A crop spraying drone needs an upper cover that keeps rain and spray off its electronics, 2,000 a year. Measured from the craft's centre at arm level, nose toward -y, it meets a lower shell whose outline runs through (0, -222), (134, -144), (156, -66), (182, -43), (182, 43), (156, 66), (134, 144) and (55, 190) mm, mirrored in x, with 14 mm corners; that shell has a lip 9 mm high, set in 1.2 mm and leaning inward by 1.5°, a foam bead on its shoulder that is pressed to 0.7 mm, and M3 threads 4.5 mm up at (±38, -200), (±145, ±104) and (±25, 190). Six arms leave every 60° from +x through 50 mm round seals centred at arm level, and the tallest thing inside is an antenna 58 mm across, 44 mm high at (0, 133).

The cover has to shed water, clear a 44 mm antenna and close on a given rim. I mould it in ABS with an even 2.2 mm wall and paint it against the sun.

The roof rises to about 80 mm just behind the centre and falls toward nose and tail, so water runs off and the antenna has room. The front half has a ridge, and lower cheeks spread over the sides.

At the edge the inside is cut back to leave a skirt about 1 mm thick, which overlaps the lip with 0.2 mm of play. The edge itself stops 0.7 mm above the shoulder, so the foam is pressed and the plastic doesn't touch first. Six half-round notches fit over the arm seals.

The skirt has 1.5° of draft, and the main inside corners have a 1.5 mm radius. Eight 3.4 mm screw holes are drilled in a jig, because they point outward all round and would each need a slide in the mould.

The model, in FreeCAD:

```python
"""Canopy."""

import math
import FreeCAD as App
import Part
from FreeCAD import Vector

ARMS = (0, 60, 120, 180, 240, 300)
CLEARANCE = {3: 3.4, 4: 4.5}  # holes for M3 and M4
SIDE_FACE, CORNER_FACE, TAIL_FACE = 182, 192, 190  # centre to the side arms' faces, the other arms' faces and the tail
SHOULDER_X = 134
WAIST, SIDE_CORNER = (156, 66), (SIDE_FACE, 43)
SHELL_WALL, SHELL_DRAFT, SHELL_RADIUS = 2.2, 1.5, 14
SHELL_FILLET, RIDGE_BLEND = 1.5, 3  # the radius in the inside corners, and half the width of the round under the canopy's ridge
LIP_HEIGHT, LIP_PLAY = 9, 0.2
SEAM_GAP = 0.7
ARM_HOLE = 50
ROOF = [(-230, 26, 94, 18, -7, 0.45), (-168, 52, 92, 43, 10, 0.45), (-100, 70, 91, 57, 22, 0.45), (-30, 79, 90, 66, 27, 0.38), (30, 80, 87, 69, 27, 0.15), (110, 74, 78, 66, 23, 0), (200, 44, 62, 40, 4, 0)]
ROOF_STEP = (5, 5)
CHEEK = [(-190, 32, 128, 27, 140, 6), (-140, 45.5, 132, 41, 146, 18), (-80, 55.5, 135, 54, 153, 27), (-18, 63, 136, 62, 160, 32)]
CHEEK_END = (45, 60, 96, 55, 112, 42)
CANOPY_SCREW_Z, NOSE_SCREW_X, FLANK_SCREW_Y, TAIL_SCREW_X = 4.5, 38, 104, 25


def tan(degrees):
    return math.tan(math.radians(degrees))


def both_sides(half):
    """A whole outline from its right half, which runs upward."""
    return half + [(-x, y) for x, y in reversed(half) if x]


def inset(points, by):
    """The polygon with each side moved inward."""
    pairs = list(zip(points, points[1:] + points[:1]))
    hand = math.copysign(1, sum(a[0] * b[1] - a[1] * b[0] for a, b in pairs))
    normals = [Vector(a[1] - b[1], b[0] - a[0], 0).normalize() * hand for a, b in pairs]
    moves = [(m + n) * (by / (1 + m.dot(n))) for m, n in zip(normals[-1:] + normals, normals)]
    return [(p[0] + v.x, p[1] + v.y) for p, v in zip(points, moves)]


def outline(points, radius, z):
    """A polygon as a wire at height z, with rounded corners."""
    points = [Vector(x, y, z) for x, y in points]
    corners = []
    for before, corner, after in zip(points[-1:] + points, points, points[1:] + points[:1]):
        back, ahead = (before - corner).normalize(), (after - corner).normalize()
        half = back.getAngle(ahead) / 2
        reach = radius / math.tan(half)
        middle = corner + (back + ahead).normalize() * (radius / math.sin(half) - radius)
        corners.append((corner + back * reach, middle, corner + ahead * reach))
    edges = []
    for corner, following in zip(corners, corners[1:] + corners[:1]):
        edges.append(Part.Arc(*corner).toShape())
        edges.append(Part.LineSegment(corner[2], following[0]).toShape())
    return Part.Wire(edges)


def peg(d, start, end, angle, at=Vector(0, 0, 0)):
    """A round pin of diameter d that runs outward from start to end, in the direction of the angle."""
    pin = Part.makeCylinder(d / 2, end - start, Vector(0, 0, start))
    pin = pin.rotated(Vector(0, 0, 0), Vector(0, 1, 0), 90)
    return pin.rotated(Vector(0, 0, 0), Vector(0, 0, 1), angle).translated(at)


def middle_of(edge):
    return edge.valueAt(edge.getParameterByLength(edge.Length / 2))


def creases(solid, least, concave=False):
    """The convex edges, or the concave ones, at which the solid's faces turn by more than the least angle."""
    edges = []
    for edge in solid.Edges:
        if edge.Length < 1e-6:
            continue
        pair = solid.ancestorsOfType(edge, Part.Face)
        middle = middle_of(edge)
        one, other = (face.normalAt(*face.Surface.parameter(middle)) for face in (pair[0], pair[-1]))
        if math.degrees(one.getAngle(other)) > least and solid.isInside(middle + (one - other).normalize() * 0.2, 1e-6, True) == concave:
            edges.append(edge)
    return edges


def on_corner_face(x):
    """How far from the centre line the corner arms' face lies at x."""
    return (CORNER_FACE - x / 2) / math.cos(math.radians(30))


SHOULDER = (SHOULDER_X, on_corner_face(SHOULDER_X))
TAIL_CORNER = (2 * (CORNER_FACE - TAIL_FACE * math.cos(math.radians(30))), TAIL_FACE)
SHELL_PLAN = both_sides([(0, -on_corner_face(0)), *[(x, -y) for x, y in (SHOULDER, WAIST, SIDE_CORNER)], SIDE_CORNER, WAIST, SHOULDER, TAIL_CORNER])
FLANK_LEAN = math.degrees(math.atan2(WAIST[0] - SHOULDER[0], SHOULDER[1] - WAIST[1]))
FLANK_SCREW_X = WAIST[0] - (FLANK_SCREW_Y - WAIST[1]) * tan(FLANK_LEAN)
SEAM_SCREWS = [(s * x, y, a if s > 0 else 180 - a) for s in (1, -1) for x, y, a in [
    (NOSE_SCREW_X, -on_corner_face(NOSE_SCREW_X), -60), (FLANK_SCREW_X, -FLANK_SCREW_Y, -FLANK_LEAN), (FLANK_SCREW_X, FLANK_SCREW_Y, FLANK_LEAN), (TAIL_SCREW_X, TAIL_FACE, 90)]]
LIP_FACE = (SHELL_WALL + LIP_PLAY) / 2


def arm_face(angle):
    return CORNER_FACE if angle % 180 else SIDE_FACE


def arm_holes(reach=12):
    return [peg(ARM_HOLE, arm_face(a) - 12, arm_face(a) + reach, a) for a in ARMS]


def shell_band(levels, wall=0):
    """The shell's plan lofted through (height, inset) levels."""
    return Part.makeLoft([outline(inset(SHELL_PLAN, by + wall), SHELL_RADIUS - wall, z) for z, by in levels], True, True)


def smooth_loft(sections):
    return Part.makeLoft(sections, True, False, False, 8)


def bezier(points):
    curve = Part.BezierCurve()
    curve.setPoles(points)
    return curve.toShape()


def roof_section(y, ridge, x, crease, skirt, sharp, wall):
    drop, x = wall * 1.08, x - wall / 3
    top, bend, edge = (0, ridge - drop), (x / 2, ridge - drop - sharp * (ridge - crease)), (x, crease - drop)
    rest = [edge, (x + ROOF_STEP[0], edge[1] - ROOF_STEP[1]), (200, skirt - drop), (200, -40)]
    crown = [bezier([Vector(s * u, y, v) for u, v in (top, bend, edge)]) for s in (1, -1)]
    flanks = Part.makePolygon([Vector(u, y, v) for u, v in both_sides(rest)]).Edges
    blend = []
    if wall:
        trim = crown[0].getParameterByLength(crown[0].Length * RIDGE_BLEND / x)
        start, heading = crown[0].valueAt(trim), crown[0].tangentAt(trim)
        crown = [half.Curve.toShape(trim, 1.0) for half in crown]
        blend = [bezier([start, start - heading * (start.x / heading.x), Vector(-start.x, y, start.z)])]
    return Part.Wire([crown[0], *flanks, crown[1], *blend])


def cheek_section(y, inner, lip_x, lip, foot_x, foot, wall):
    points = [(70, inner - wall), (lip_x - wall / 2, lip - wall * 1.05), (foot_x - wall * 1.3, foot), (foot_x - wall * 1.3, -20), (70, -20)]
    return Part.makePolygon([Vector(x, y, z) for x, z in points], True)


def canopy_body(wall=0):
    """The canopy as a solid, or the room inside it."""
    roof = smooth_loft([roof_section(*row, wall) for row in ROOF])
    cheek = smooth_loft([cheek_section(*row, wall) for row in CHEEK]).fuse(Part.makeLoft([cheek_section(*row, wall) for row in (CHEEK[-1], CHEEK_END)], True, True))
    body = roof.fuse([cheek, cheek.mirror(Vector(0, 0, 0), Vector(1, 0, 0))])
    low = -1 if wall else SEAM_GAP
    body = body.common(shell_band([(low, low * tan(SHELL_DRAFT)), (100, 100 * tan(SHELL_DRAFT))], wall)).Solids[0]
    if wall:
        edges = [e for e in creases(body, 50) if middle_of(e).z > LIP_HEIGHT]
    else:  # at the foot of the cheeks
        edges = [e for e in creases(body, 30, concave=True) if abs(middle_of(e).x) > CHEEK_END[2]]
    return body.makeFillet(SHELL_FILLET, edges)


def canopy_rebate():
    return shell_band([(-1, -tan(SHELL_DRAFT)), (LIP_HEIGHT + LIP_PLAY, (LIP_HEIGHT + LIP_PLAY) * tan(SHELL_DRAFT))], LIP_FACE - LIP_PLAY)


drilled = True

canopy = canopy_body().cut([canopy_body(SHELL_WALL), canopy_rebate(), *arm_holes()])
if drilled:
    canopy = canopy.cut([peg(CLEARANCE[3], -4, 1, a, Vector(x, y, CANOPY_SCREW_Z)) for x, y, a in SEAM_SCREWS])

result = canopy
Part.show(result)
```
